- Carries 1.2 kg of electronics in a robot's nose, and comes out with them.
- Datum: robot's middle; nose toward -x. All in mm.
- Stands on four 40 mm spacers with M4 threads at (-175, ±56) and (-316, ±84).
- Cases fixed from above with M4 screws: computer at x = -292 and -222, y = 55 and 187; radio at x = -304 and -212, y = -72; two converters at x = -301 and -215, y = -124 and -171.
- A scanner bracket, x = -299 to -239 and 68 wide, is raised through its middle from below, once this part is in.
- Cables rise from a 36 mm grommet at (-168, 0).
- Room: bulkhead at x = -140; cover inside at x = -338.8, y = ±218.8, corner radius 48.8.
- It slides in from the nose.
- Indoors, dry. 200 a year.

1.2 kg on four spacers is a light load, so the shelf is one flat 3 mm sheet of 5052, laser cut and left bare. It weighs about a third of a steel one, and the cases can shed heat into it.

It reaches from x = -325 to -150 and to y = ±195. The nose corners are rounded to 20 mm, which leaves 13 mm to the cover's round corners.

A slot 84 mm wide runs in from the nose edge to x = -225. It leaves 8 mm on each side of the scanner bracket, which comes up through it. For service the bracket has to come out before the shelf. A notch 60 mm wide and 35 mm deep in the other edge lets the cables up.

Ten 5.4 mm holes take clinch nuts, so each case comes off from above without a spanner below. Four 5 mm holes take the M4 screws into the spacers.

The model, in OpenSCAD:

```openscad
// Front shelf.

$fn = 96;

PLATE = 3;
TRAY_Z = 103;
BRACKET_Y = 34;
SHELF_X = [150, 325];
SHELF_Y = 195;
SHELF_T = 3;
SHELF_LIFT = 40;
SHELF_Z = TRAY_Z + PLATE + SHELF_LIFT + SHELF_T;  // its top
SHELF_POSTS = [for (row = [[175, 56], [316, 84]], s = [-1, 1]) [-row.x, s * row.y]];
COMPUTER_AT = [-257, 121];
COMPUTER_PITCH = [132, 70];
RADIO_AT = [-258, -72];
RADIO_PITCH = [92, 0];
CONVERTER_AT = [-258, -124];
STABILISER_AT = [-258, -171];
CONVERTER_PITCH = [86, 0];
CLINCH_HOLE = 5.4;  // M4
SIDES = [-1, 1];  // left, right; or front, rear

// The corners of a hole pattern; two holes if one pitch is 0.
function grid(pitch, at = [0, 0]) = [
    for (a = pitch.x == 0 ? [0] : SIDES, b = pitch.y == 0 ? [0] : SIDES)
        at + [a * pitch.x, b * pitch.y] / 2
];

FRONT_UNIT_SCREWS = concat(
    grid([COMPUTER_PITCH.y, COMPUTER_PITCH.x], COMPUTER_AT),
    grid(RADIO_PITCH, RADIO_AT),
    grid(CONVERTER_PITCH, CONVERTER_AT),
    grid(CONVERTER_PITCH, STABILISER_AT)
);

near = -SHELF_X[0];
far = -SHELF_X[1];

module holes(points, d) {
    for (p = points)
        translate(p) circle(d = d);
}

module window(at, size, radius) {
    translate(at)
        offset(r = radius)
            square([size.x - 2 * radius, size.y - 2 * radius], center = true);
}

module outline() {
    hull()
        for (s = SIDES) {
            translate([near - 5, s * (SHELF_Y - 5)]) circle(r = 5);
            translate([far + 20, s * (SHELF_Y - 20)]) circle(r = 20);
        }
}

translate([0, 0, SHELF_Z - SHELF_T])
    linear_extrude(height = SHELF_T)
        difference() {
            outline();
            window([near, 0], [70, 60], 12);  // cables rise here
            holes(SHELF_POSTS, 5);
            window([far, 0], [200, 2 * BRACKET_Y + 16], 8);
            holes(FRONT_UNIT_SCREWS, CLINCH_HOLE);
        }
```
